This panel closes the lower front of a laboratory incubator and lets room air into the condenser. Datum: x from the middle, y back from the panel's face, z from the floor.

- **Edges:** it stands on the base at z = 83 and meets the upper front at z = 363. The side panels' inner faces are at x = ±329; their bottom flanges reach in to x = ±310.
- **Behind the top edge:** a flange of the machinery bay's roof, 20 mm high.
- **Door hinge:** two M6 screws at x = 278 and 316, z = 341, into a threaded plate behind. The hinge carries the door, about 11 kg (skins 7, glass 2, the rest 2).
- **Condenser:** x = -90 to 210, z = 106 to 286, front at y = 25. Leave at least half the area before it open.
- **Fan:** starts at y = 101. Guard it to ISO 13857.

It gets wiped with water or ethanol. 1000 a year.

Air must pass freely, but a finger must not reach the fan. For a slot up to 10 mm high ISO 13857 asks 80 mm of distance, and the fan is 100 mm behind the sheet. So I use slots of 25 × 10 mm at 30 × 15 mm pitch. They open 250/450 = 56% of the field.

The field is 445 × 175 mm, centred across the panel's width, and spans the off-centre condenser's full width. Alternate rows are staggered, and short 10 mm slots fill their ends. With 186 openings of only two sizes, turret punching makes each in one hit.

The sheet is 1 mm DC01 with three bends, powder coated after welding. Flanges of 20 mm at the sides and bottom stiffen it and give weld faces. The bottom one stops at x = ±308, clear of the side panels' flanges. The top needs none, since the bay roof's flange backs it.

Two 6.6 mm holes pass the hinge screws; the plate behind takes the door's load.

The part in CadQuery (millimetres):

```python
"""Grille panel."""

import cadquery as cq

W = 660
T = 1
LIP = 20
IN = W / 2 - T
BASE_Z = 83
MID_Z = 778
CASE_H = 830
ROOF_Z = MID_Z - CASE_H / 2
SLOT, SLOT_PITCH, GRILLE_Z = (25, 10), (30, 15), 196
DOOR_H = 824
PIVOT_X = 314
COLLAR = 2
WASHER = 2
HINGE_SCREW_X = (-36, 2)
HINGE_DROP = 21
HINGE_HOLE = 6.6
LOWER_Z = MID_Z - DOOR_H / 2 - COLLAR - WASHER
HINGE_Z = LOWER_Z - HINGE_DROP
HINGE_SCREWS = [(PIVOT_X + x, HINGE_Z) for x in HINGE_SCREW_X]


def block(width, y, z):
    """A block centred on x, from y to the edge of the lips and from z to the seam."""
    return cq.Workplane("XY", origin=(0, y, z)).box(width, LIP - y, ROOF_Z - z, centered=(True, False, False))


# Front with a lip down each side
flat = BASE_Z + 2 * T
sides = (
    block(2 * IN, 0, flat).edges("|Z and <Y").fillet(2 * T)
    .cut(block(2 * (IN - T), T, flat).edges("|Z and <Y").fillet(T))
)

# Front with a flange at the bottom of the shell
flange_w = 2 * (IN - LIP - T)
flange = (
    block(flange_w, 0, BASE_Z).edges("|X and <Y and <Z").fillet(2 * T)
    .cut(block(flange_w, T, BASE_Z + T).edges("|X and <Y and <Z").fillet(T))
)

panel = sides.union(flange)
panel = panel.cut(
    cq.Workplane("XZ").pushPoints(HINGE_SCREWS).circle(HINGE_HOLE / 2).extrude(2 * T, both=True)
)

# A field of slots, each second row set off by half a pitch and closed by a short slot at either end
columns, rows, short = 15, 12, SLOT[0] - SLOT_PITCH[0] / 2
ends = ((columns - 1) * SLOT_PITCH[0] + SLOT[0] - short) / 2
full_rows = cq.Workplane("XZ", origin=(0, 0, GRILLE_Z - SLOT_PITCH[1] / 2))
offset_rows = cq.Workplane("XZ", origin=(0, 0, GRILLE_Z + SLOT_PITCH[1] / 2))

for plane, pitch, count, width in (
    (full_rows, SLOT_PITCH[0], columns, SLOT[0]),
    (offset_rows, SLOT_PITCH[0], columns - 1, SLOT[0]),
    (offset_rows, 2 * ends, 2, short),
):
    panel = panel.cut(
        plane.rarray(pitch, 2 * SLOT_PITCH[1], count, rows // 2)
        .rect(width, SLOT[1])
        .extrude(2 * T, both=True)
    )

result = panel
```
